In each leg of a ball carriage's end cap, two ball turns lie one above the other. This part is the inner wall of both, and it shares out their grease.

Take the middle between the turns, on the cap's face against the steel body, as datum. The turn centres lie 3.96 mm above and below it, 0.75 mm into the cap. Balls of 3.969 mm run round them on a 4 mm radius in ways 4.4 mm wide. The turns tilt 8 degrees from level, spreading apart on the side away from the rail.

The cap offers a half-round seat of 2.3 mm radius, open to the body, whose flat end face shuts it. The seat's two ends lie 2.2 mm beyond the turns' middle planes and tilt with them. The part must stay put before the cap is mounted. Grease arrives from above through a 1.2 mm wide groove at the body's face, and both turns need an equal share. The same part should serve left and right legs, where it stands the other way up. 400,000 a year.

This is a half-round acetal spindle with two saddles, moulded in one piece. The flat back is the parting face; the saddles open away from it and their flares toward it, so there is no undercut.

Its radius is 2.32 mm, 0.02 mm more than the seat all round, so it presses in and holds itself. The ends are cut at the turns' 8 degrees, also 0.02 mm oversize, and seal on the cap. Chamfers of 0.25 mm start it in the seat.

The saddles follow the 4.4 mm ball way and flare to 4.8 mm at the body, so that a ball doesn't catch on the joint.

A groove 1.2 mm wide and 1 mm deep runs the full length of the back, so grease can enter whichever end is up. A 1 mm hole halfway leads it through to a 6 mm long groove on the front, with equal arms to the two turns.

The model, in build123d:

```python
"""Return guide. The inner wall of both turns of one leg. Grease runs down its back, through its middle, and forks equally to the two turns."""

import math
from build123d import *

MOUNTED_H, GAP = 30, 4.6  # top and underside of the carriage above the rail's base
HEIGHT = MOUNTED_H - GAP
ROW_PITCH = 6.8
WAY_D, TURN_R, SPLAY = 4.4, 4, 8  # return way, turn radius, each circuit's tilt from level
BALL_PITCH = 4
IN_ROW = 13
ROW_L = IN_ROW * BALL_PITCH
TURN_RISE = ROW_PITCH / 2 + TURN_R * math.sin(math.radians(SPLAY))
LENGTH = 50.5
TURN_X = (ROW_L - LENGTH) / 2  # the turns start this far inside the caps
MOUTH_D = 4.8  # lead-in of raceways, return bores and turns
LEAD_IN = 0.25  # of sockets, bosses, slots and guides
DUCT_W = 1.2
DUCT_DEPTH = 1
GUIDE_R, GUIDE_GRIP, JET_D, FORK_L = 2.3, 0.02, 1, 6  # the guide is GUIDE_GRIP larger than its seat all round
SIDES = (1, -1)
ON_BASE = (Align.CENTER, Align.CENTER, Align.MIN)


def bend_plan(radius):
    """A half round about a turn's axis, run out to the body's end face."""
    with BuildSketch() as plan:
        SlotCenterToCenter(2 * TURN_X, 2 * radius)
        split(bisect_by=Plane.YZ)
    return plan.sketch


def ball_way(*flared):
    """The room that the balls need in a turn, flared at the return bore (1) and at the raceway (-1) if named."""
    with BuildPart() as way:
        with BuildSketch(Plane.YZ), GridLocations(2 * TURN_R, 0, 2, 1):
            Circle(WAY_D / 2)
        extrude(amount=TURN_X)
        with Locations(Plane.YZ), Locations(*[(s * TURN_R, 0) for s in flared]):
            Cone(MOUTH_D / 2, WAY_D / 2, TURN_X, align=ON_BASE)
        with BuildSketch(Plane.YZ.offset(TURN_X)), Locations((-TURN_R, 0)):
            Circle(WAY_D / 2)
        revolve(axis=Axis((TURN_X, 0, 0), (0, 0, 1)), revolution_arc=180)
    return way.part


turns = {k: Plane(Pos(0, 0, k * TURN_RISE) * Rot(k * SPLAY, 0, 0)) for k in SIDES}
with BuildPart() as guide:
    with BuildSketch():
        add(bend_plan(GUIDE_R + GUIDE_GRIP))
    extrude(amount=TURN_RISE + WAY_D, both=True)
    for k, turn in turns.items():  # both ends seal on the cap's pockets
        split(bisect_by=turn.offset(k * (WAY_D / 2 + GUIDE_GRIP)), keep=Keep.BOTTOM if k > 0 else Keep.TOP)
    chamfer(guide.edges().filter_by(GeomType.ELLIPSE), LEAD_IN)
    with Locations(*turns.values()):
        add(ball_way(*SIDES), mode=Mode.SUBTRACT)
    Box(2 * DUCT_DEPTH, DUCT_W, HEIGHT, mode=Mode.SUBTRACT)
    with Locations(Plane.YZ.offset(TURN_X + GUIDE_R)):
        Hole(JET_D / 2)
        Box(DUCT_W, FORK_L, 2 * DUCT_DEPTH, mode=Mode.SUBTRACT)

result = guide.part
```
